Job: pass the motion on in the middle of a three-stage toy gear train. Z counts outward from the car's middle, in mm; all gears are module 0.4, 20°.

The gear runs free on a fixed 1.2 steel pin, between faces at Z 5.15 and 10.55.

It is driven by an acetal pinion of 9 teeth (shifted outward by 0.4 module), 7.75 away, Z 8.15 to 11, and shall reduce by 3.33. It drives an acetal wheel of 32 teeth (shifted inward by 0.4 module), 8.35 away, Z 5.3 to 7.9, with a further reduction of 3.2. That wheel has a hub, 3.7 across, above Z 7.9. Another wheel turns above Z 11 and overlaps our gear.

Torque is 1.35 mN m at most, speed about 1,240 rpm, with a little grease and no upkeep. The plan calls for 400,000 a year, two in each car.

The two reductions ask for 30 teeth on the driven side and 10 on the driving side, moulded as one piece so that neither ring can slip. Both mates are acetal, so this gear is PA6; unlike plastics wear each other less.

Ten teeth would be badly undercut at the root. Shifting them outward by 0.4 module all but ends that, and leaves nearly 1 mm of plastic between root and bore. The load is light: 1.35 mN m on a 2 mm pitch radius is 0.7 N.

The small ring runs from Z 5.3 to 8.6, past the whole face of its mate. The large ring is 1.8 mm wide and ends at Z 10.4, 0.6 mm under the wheel above it. At 12.5 mm across, it passes the neighbour's hub with 0.26 mm to spare.

A 1.35 mm bore runs on the pin with 0.15 mm of play, and there is as much at each end. One half of the mould holds the cavities of both rings and the core pin of the bore, which keeps them in line.

The model, in CadQuery:

```python
"""Second gear."""

from math import acos, cos, degrees, pi, radians, sin, tan
import cadquery as cq

MODULE, SHIFT, BACKLASH = 0.4, 0.4, 0.12
STAGES = ((9, 27), (9, 30), (10, 32))  # pinion and wheel from the motor on, 32 to 1 in all
BOSS_TOP = 5.15
END_PLAY = 0.15  # at each end
SECOND_FACE = (8.6, 10.4)
GEAR_PIN_D = 1.2
RUN = 0.15
LEAD = 0.3


def polar(radius, angle):
    return radius * cos(radians(angle)), radius * sin(radians(angle))


def gear_outline(teeth, z):
    """Involute teeth, one of them on +X. Pinions are shifted outward and wheels inward by as much."""
    shift, addendum = (SHIFT, 1.25) if teeth < 17 else (-SHIFT, 1 - SHIFT)
    pitch, pressure = MODULE * teeth / 2, radians(20)
    base, tip, root = pitch * cos(pressure), pitch + addendum * MODULE, pitch + (shift - 1.25) * MODULE
    thick = MODULE * (pi / 2 + 2 * shift * tan(pressure)) - BACKLASH / 2

    def flank(radius, middle, side):
        roll = acos(min(base / radius, 1))
        return polar(radius, middle + side * degrees(thick / 2 / pitch + tan(pressure) - pressure - tan(roll) + roll))

    outline = cq.Workplane("XY", origin=(0, 0, z)).moveTo(*flank(root, 0, -1))
    for k in range(teeth):
        middle = 360 * k / teeth
        if k > 0:
            outline = outline.lineTo(*flank(root, middle, -1))
        outline = (
            outline.threePointArc(flank((base + tip) / 2, middle, -1), flank(tip, middle, -1))
            .lineTo(*flank(tip, middle, 1))
            .threePointArc(flank((base + tip) / 2, middle, 1), flank(root, middle, 1))
        )
    return outline.close()


def toothed(teeth, start, end):
    return gear_outline(teeth, start).extrude(end - start)


gear = (
    toothed(STAGES[2][0], BOSS_TOP + END_PLAY, SECOND_FACE[0])
    .union(toothed(STAGES[1][1], *SECOND_FACE))
    .faces("<Z")
    .workplane(origin=(0, 0, 0))
    .cskHole(GEAR_PIN_D + RUN, GEAR_PIN_D + RUN + 2 * LEAD, 90)
)

result = gear
```
